The cast pedestal of an industrial robot has a service opening in each side wall. It needs a removable closure that keeps out dust and splashes.

Coordinates lie in the wall's face: u forward from the robot's vertical axis, v up from the floor, in mm.
- Opening corners: (−324, 160), (127, 160), (123, 388), (−279, 388), radius 40
- Flat seat round it, as cast, with corners (−384, 33), (168, 33), (158, 424), (−309, 424); the upper front corner has a radius of 47
- M6 threads at (−338, 145), (−100, 145), (142, 145), (132, 396), (−80, 403), (−288, 403)
- A 2 mm rubber gasket lies between
- The opposite wall is its mirror image; one part should serve both
- No load beyond the screws and an occasional kick
- 300 a year

One flat sheet does the job. Being flat, it can be turned over for the opposite wall, so there is no left and right version. For that reason I chamfer the outer edge by 0.5 mm on both faces, as either may lie outside.

It is 4 mm DD11, hot rolled and pickled, cut by laser and powder coated; cold-rolled DC01 normally ends at 3 mm. The screws are up to about 260 mm apart and the seat is left as cast, so the sheet must be stiff enough to press the gasket between them.

The outline overlaps the opening by 30 mm all round, which puts the screws on the rim and leaves a band of gasket inside them. It stays inside the flat seat on every edge, and its 42 mm upper front corner follows the seat's larger one. The holes are 7 mm for M6, to take up the scatter of threads in a casting.

The part in CadQuery (millimetres):

```python
"""Side panel."""

import cadquery as cq

EDGE_BREAK = 0.5  # chamfer round the panel's outer edge
CLEARANCE = {3: 3.4, 4: 4.5, 5: 5.5, 6: 6.6, 8: 9, 10: 11, 12: 13.5, 16: 17.5, 20: 22}
SIDE_PANEL = [(-360, 130, 12), (158, 130, 12), (153, 418, 42), (-304, 418, 12)]
SIDE_SCREWS = [(-338, 145), (-100, 145), (142, 145), (132, 396), (-80, 403), (-288, 403)]
PANEL = 4


def make_side_panel(screw=6):
    """Turned over for the far side, so either face may lie outside."""
    panel = cq.Workplane("XY").polyline([(u, v) for u, v, _ in SIDE_PANEL]).close().extrude(PANEL)
    for u, v, r in SIDE_PANEL:
        panel = panel.edges(cq.selectors.NearestToPointSelector((u, v, PANEL / 2))).fillet(r)
    return (
        panel.faces("|Z").edges().chamfer(EDGE_BREAK)
        .faces(">Z").workplane(origin=(0, 0, 0))
        .pushPoints(SIDE_SCREWS)
        .hole(CLEARANCE[screw] + 0.4)
    )


result = make_side_panel()
```
